In a wafer slide, this piece joins the guide's runner block to the arm that carries the pusher and to the arm that grips the drive belt. Datum: the middle of the block's top face; y rearward, z up.

- Runner block: 40 mm wide, datum side at x −20; M3 threads, 3.5 mm deep, at (±14, ±7.5).
- Pusher arm: its foot, 10 ±0.02 mm wide, has its underside at z 6 and is held by M3 screws from above at y −6.5 and 18.5. Its flanks can bear from y −5 to 22. The pusher's arc lies 61 mm ahead of their middle and may swing 0.25 mm sideways at most.
- Belt arm: bears on a side face at x 21, with M3 screws at y ±16, z 3.5.
- A cover lies at z 11. Its edges may sink 3.3 mm and must not touch.
- Loads: 24 N push at z 29, against the belt's pull at z −26.
- Make 120 a year, for a clean room.

The arm's direction decides where the wafer ends up, so the saddle is built round a groove. It is 10.05 mm wide and 1 mm deep, with each flank held to 0.01 mm after anodising. Play is then 0.09 mm at most, and the arc swings 0.09 × 61/27 = 0.2 mm.

A lip, 1.5 mm deep, bears on the runner block's datum side and squares the saddle to the guide.

The plate measures 42 × 44 mm and is 7 mm thick. That leaves 2 mm of metal above and below the belt arm's M3 threads, and 4 mm of air under the cover.

Push and belt pull make 24 × 55 = 1,320 N·mm. Over the 15 mm screw pitch that is 88 N on a pair of screws. Their heads sit in bores 4 mm deep, 1 mm below the top. The 3 mm of metal under them lets an M3 × 6 screw use 3 mm of the block's thread.

It is milled from 6061 bar and clear anodised.

The part in build123d (millimetres):

```python
"""Saddle. Origin: middle of the face that bears on the runner block."""

from build123d import *

PITCH = {2: 0.4, 2.5: 0.45, 3: 0.5, 4: 0.7, 5: 0.8, 16: 1.5}
CLEAR = {2: 2.4, 2.5: 2.9, 3: 3.4, 4: 4.5}
M3_BORE_D = 6.5
M3_DEPTH = 7
BLOCK_W = 40
BLOCK_HOLES = [(x, y) for x in (-14, 14) for y in (-7.5, 7.5)]
CARRIAGE_Y = 189
SADDLE_L = 44
SADDLE_T = 7  # it runs 4 under the cover, whose lips sink 1.8 under 10 N and 3.3 under 20
SADDLE_W, SADDLE_BORE, SADDLE_CORNER = 42, 4, 0.5
SADDLE_LIP = 1.5  # bears on the runner block's datum side
NECK_SCREWS = (182.5, 207.5)
NECK_SEAT_W, NECK_SUNK = 10.05, 1  # a groove in the saddle keeps the arm on the rail's centre line
BELT_ARM_SCREWS = (-16, 16)
UP = (0, 0, 0)
RIGHT = (0, 90, 0)
UNDER = (Align.CENTER, Align.CENTER, Align.MAX)


def spot(x, y, z, facing=UP):
    return Location((x, y, z), facing)


def slab(x, y, z, mode=Mode.ADD):
    """A box between the limits x, y and z."""
    with Locations((sum(x) / 2, sum(y) / 2, sum(z) / 2)):
        Box(abs(x[1] - x[0]), abs(y[1] - y[0]), abs(z[1] - z[0]), mode=mode)


def span(width, middle=0):
    return middle - width / 2, middle + width / 2


def bore(d, depth):
    """A flat-bottomed or through hole under each current location."""
    Cylinder(d / 2, depth, align=UNDER, mode=Mode.SUBTRACT)


def drilled(d, depth):
    """A blind hole with its drill point."""
    bore(d, depth)
    with Locations((0, 0, -depth)):
        Cone(0, d / 2, 0.3 * d, align=UNDER, mode=Mode.SUBTRACT)


def tapped(d, depth):
    """A blind thread, drilled three pitches deeper."""
    bore(d, depth)
    drilled(d - PITCH[d], depth + 3 * PITCH[d])


with BuildPart() as saddle:
    slab(span(SADDLE_W), span(SADDLE_L), (-SADDLE_LIP, SADDLE_T))
    chamfer(saddle.edges().filter_by(Axis.Z), SADDLE_CORNER)
    slab((-BLOCK_W / 2, SADDLE_W / 2), span(SADDLE_L), (-SADDLE_LIP, 0), Mode.SUBTRACT)  # seat for the wide size 12 block
    slab(span(NECK_SEAT_W), span(SADDLE_L), (SADDLE_T - NECK_SUNK, SADDLE_T), Mode.SUBTRACT)
    with Locations([(x, y, SADDLE_T) for x, y in BLOCK_HOLES]):
        CounterBoreHole(CLEAR[3] / 2, M3_BORE_D / 2, SADDLE_BORE)
    with Locations([(0, y - CARRIAGE_Y, SADDLE_T) for y in NECK_SCREWS]):
        bore(3, SADDLE_T)
    with Locations([spot(SADDLE_W / 2, y, SADDLE_T / 2, RIGHT) for y in BELT_ARM_SCREWS]):
        tapped(3, M3_DEPTH)

result = saddle.part
```
